Side plate at the front of a beach robot; it carries a sand rotor, its belt drive and one pivot of a rake. Two a year, in salt and sand.

Coordinates (x, z) in mm: x rearward from the front axle, z up from the floor. The plate lies flat on these:
- Rail: M5 at x = -35 and 62, z = 90 and 110.
- Post: M5 at (70, 140) and (70, 205).
- Crossbar end: M5 at (-155, 205) and (-135, 205).

It carries:
- Rotor bearing at (-152, 93): 49 mm hole, two M6 63.5 apart, level.
- The same bearing for a jackshaft at (-203, 242), bolts tilted 50°, shifting 2.5 mm each way to tighten a belt.
- Pivot block: M5 at (-238, 86) and (-238, 115), 6 mm dowels at (-224, 78) and (-238, 138). A stone's 460 N at the rake's outer end pushes it back with 720 N, at (-266, 121) and 35 mm inside the plate. The block's rear edge lies 16 mm or more behind its screws.
- Belt guard: M5 at (-140, 180) and (-215, 155).
- A screw with a 13 mm head passes through at (36.5, 128.4).

Everything here lies in one plane, so one flat laser-cut plate locates both bearings and the rake's pivot from a single set-up. I use 4 mm 5052, which stands salt air well.

The shear of the rake's 720 N goes into the two dowels, not the screws. It acts at z = 121, nearer the upper dowel, which takes 720 × (121 - 78) / (138 - 78) = 516 N. That is 516 / (6 × 4), about 22 MPa in the plate, which is little for 5052. The push also pries the block off the plate, with 720 N × 35 mm = 25 N m, and this the screws do hold: on a lever of 16 mm it is under 800 N each, and a stainless M5 stands several times that. Behind the block the same 25 N m bends the plate: over the 80 mm of the block's rear edge that is 25 000 / (80 × 4² / 6), about 117 MPa, and 5052-H32 yields at about 190. The dowel holes are reamed after cutting, because a laser-cut hole would let the block shift.

The outline follows the loads: a long foot along the rail and post, a nose toward the pivot, and a lobe that rises round the jackshaft. There the bearing's hole and its two bolt holes are slots, 2.5 mm each way, so the whole unit slides to tighten the belt. A 15 mm hole passes the 13 mm screw head. The plate is too large for tumbling, so its edges are broken on the mill.

CAD program (CadQuery, mm):

```python
"""Far plate. The brief's x and z are x and y here; the thickness runs along z, from the outer face at z = 0 to the inner one."""

import math
import cadquery as cq

P = 20
CLEAR = {3: 3.4, 4: 4.5, 5: 5.5, 6: 6.6, 8: 9}
PLATE = 4
RAIL_Z = 100
RAIL_SLOTS = (RAIL_Z - P / 2, RAIL_Z + P / 2)
SLOPE = 47
COS, SIN = math.cos(math.radians(SLOPE)), math.sin(math.radians(SLOPE))
POST_X = (70, 224)
PLATE_X = (-252, POST_X[0] + P / 2)
PLATE_SCREWS, EAR_BOLTS = [[(x, z) for z in RAIL_SLOTS] for x in (-35, 62)]  # the rear pair passes through the rail, and holds the end of the sieve drum on its inner side
PLATE_POST_Z = (140, 205)
ROTOR = (-152, 93)
UNIT_BOLTS = 63.5
UNIT_HOLE = 49
BAR_X, BAR_Z = -145, 205
JACKSHAFT_TILT = 50
TOOTH_PITCH, LARGE_TEETH, BELT_TEETH = 5, 32, 95  # HTD 5M, 15 wide
TAKE_UP = 2.5  # each way: the jackshaft's units slide in slots to tighten the rotor's belt
GUARD_SPREAD = 40
JACK_RISE = 149
PIVOT_SCREWS = [(-238, 86), (-238, 115)]
PIVOT_DOWELS, DOWEL_D = [(-224, 78), (-238, 138)], 6  # spring dowels, flush with the plate, take the pivot's shear off the screws
SHARE_STROKE = 70
TAIL_N = 94
ROCK = (50, 20)
CRANK_SWING = math.degrees(math.atan2(SHARE_STROKE / 2, TAIL_N - ROCK[1]))  # to each side
SHARE_LEVER_R, SHARE_LEVER_ANGLE = 80, -34  # of the lever that takes the passing screw; the angle is from the forks on the lever's shaft


def middle(pair):
    return (pair[0] + pair[1]) / 2


def polar(r, degrees, centre=(0, 0)):
    return centre[0] + r * math.cos(math.radians(degrees)), centre[1] + r * math.sin(math.radians(degrees))


def on_slope(s, n):
    """The x and z of a point."""
    return s * COS - n * SIN, s * SIN + n * COS


def heading(a, b):
    return math.degrees(math.atan2(b[1] - a[1], b[0] - a[0]))


def pulley_r(teeth):
    return teeth * TOOTH_PITCH / (2 * math.pi)


def belt_centres(teeth, first, second):
    """Centre distance at which an endless toothed belt is taut."""
    free = (teeth - (first + second) / 2) * TOOTH_PITCH
    return (free + math.sqrt(free ** 2 - 8 * (pulley_r(first) - pulley_r(second)) ** 2)) / 4


CENTRES = belt_centres(BELT_TEETH, LARGE_TEETH, LARGE_TEETH)
JACKSHAFT = ROTOR[0] - math.sqrt(CENTRES ** 2 - JACK_RISE ** 2), ROTOR[1] + JACK_RISE
JACKSHAFT_BOLTS = [polar(k * UNIT_BOLTS / 2, JACKSHAFT_TILT, JACKSHAFT) for k in (-1, 1)]
ROTOR_BOLTS = [polar(k * UNIT_BOLTS / 2, 0, ROTOR) for k in (-1, 1)]
JACKSHAFT_WAY = JACKSHAFT_TILT + 90
BAR_ENDS = [(BAR_X + k * P / 2, BAR_Z) for k in (-1, 1)]
GUARD_BOLTS = [polar(GUARD_SPREAD, heading(JACKSHAFT, ROTOR) + k * 90, [middle(pair) for pair in zip(JACKSHAFT, ROTOR)]) for k in (-1, 1)]
ROCK_AT, CRANK_WAY = on_slope(*ROCK), SLOPE + 90 - CRANK_SWING
SHARE_EYE = polar(SHARE_LEVER_R, CRANK_WAY + SHARE_LEVER_ANGLE, ROCK_AT)


def rounded(*points):
    """A polygon; the third number rounds that corner."""
    corners = [(x, y) for x, y, r in points]
    plan = cq.Sketch().polygon(corners + corners[:1])
    for x, y, r in points:
        plan = plan.reset().vertices(cq.selectors.NearestToPointSelector((x, y, 0))).fillet(r)
    return plan.reset()


front, rear = PLATE_X
top = [(-60, 236, 120), (-140, 244, 30), (-168, 282, 14), (-230, 277, 40), (front, 232, 30)]  # a lobe carries the jackshaft
plan = rounded((front, 74, 6), (-196, 53, 100), (-125, 66, 60), (rear, 70, 5), (rear, 220, 3), (48, 220, 3), (48, 185, 5), (10, 198, 60), *top)
screws = [*PLATE_SCREWS, *EAR_BOLTS, *PIVOT_SCREWS, *[(POST_X[0], z) for z in PLATE_POST_Z], *BAR_ENDS, *GUARD_BOLTS]

result = (
    cq.Workplane("XY")
    .placeSketch(plan)
    .extrude(PLATE)
    .pushPoints(screws)
    .circle(CLEAR[5] / 2)
    .cutBlind(PLATE)
    .pushPoints(ROTOR_BOLTS)
    .circle(CLEAR[6] / 2)
    .cutBlind(PLATE)
    .pushPoints([ROTOR])
    .circle(UNIT_HOLE / 2)
    .cutBlind(PLATE)
    .pushPoints([(-240, 162)])
    .slot2D(20, 5, 105)
    .cutBlind(PLATE)
    .pushPoints([(-116, 216)])
    .slot2D(20, 5, 90)
    .cutBlind(PLATE)
    # slots in which a belt is tightened
    .pushPoints([JACKSHAFT])
    .slot2D(2 * TAKE_UP + UNIT_HOLE, UNIT_HOLE, JACKSHAFT_WAY)
    .cutBlind(PLATE)
    .pushPoints(JACKSHAFT_BOLTS)
    .slot2D(2 * TAKE_UP + CLEAR[6], CLEAR[6], JACKSHAFT_WAY)
    .cutBlind(PLATE)
    # passes the screw with the 13 mm head, and the key that turns it
    .pushPoints([SHARE_EYE])
    .circle(7.5)
    .cutBlind(PLATE)
    .pushPoints(PIVOT_DOWELS)
    .circle(DOWEL_D / 2)
    .cutBlind(PLATE)
)
```
